Under each end of a crawler's front beam, a 50 mm wide steel seat rests on tubes with walls only 2 mm thick, and something has to spread its load into them. Two tubes, each 35 mm high, lie one on the other with their sides flush, the seat crossing the upper one's top; measured from that top and the seat's centre line, wheel axles lie 52.5 mm down and 74 mm to each side. Wheel hubs of 25 mm radius turn 5 mm away from the tubes' side and the wheels' rims 7 mm away, the load can reach several kilonewtons up or down on a kerb, and 1,200 pieces a year will live in mud.

A flat plate on the tubes' side ties the seat, the upper tube and the lower tube together, so the load spreads along both walls and doesn't bend the upper tube's roof alone. S355 matches the tubes and welds to them.

Thickness is set by the wheels: 4 mm leaves 1 mm to the hubs' plane and 3 mm to the rims. The plate is 92 mm long at the top, 21 mm beyond the seat on each side, which spreads the load along the upper tube. It is 66 mm high and so ends 4 mm above the lower tube's underside, leaving a ledge for the weld.

Below half height the sides taper to a 60 mm foot. That keeps the plate well clear of the hubs and lets it end gradually on the lower tube. Corners have an 8 mm radius, so the weld can run round them. It is laser cut, with no further machining.

The model, in CadQuery:

```python
"""Cheek plate."""

import cadquery as cq

CHEEK_L, CHEEK_FOOT, CHEEK_H, CHEEK_T, CHEEK_R = 92, 60, 66, 4, 8


def both_sides(half):
    """All the corners (x, y) of a symmetrical outline, from the half on its plus x side."""
    return half + [(-u, v) for u, v in half[::-1]]


def make_cheek_plate():
    """Lies on the side of the upper and lower tubes under the seat, and spreads its load over their thin walls; y = 0 is the plate's top."""
    half = [(CHEEK_L / 2, 0), (CHEEK_L / 2, -CHEEK_H / 2), (CHEEK_FOOT / 2, -CHEEK_H)]
    corners = both_sides(half)
    return (
        cq.Workplane("XY")
        .polyline(corners)
        .close()
        .extrude(CHEEK_T)
        .edges("|Z")
        .fillet(CHEEK_R)
    )


result = make_cheek_plate()
```
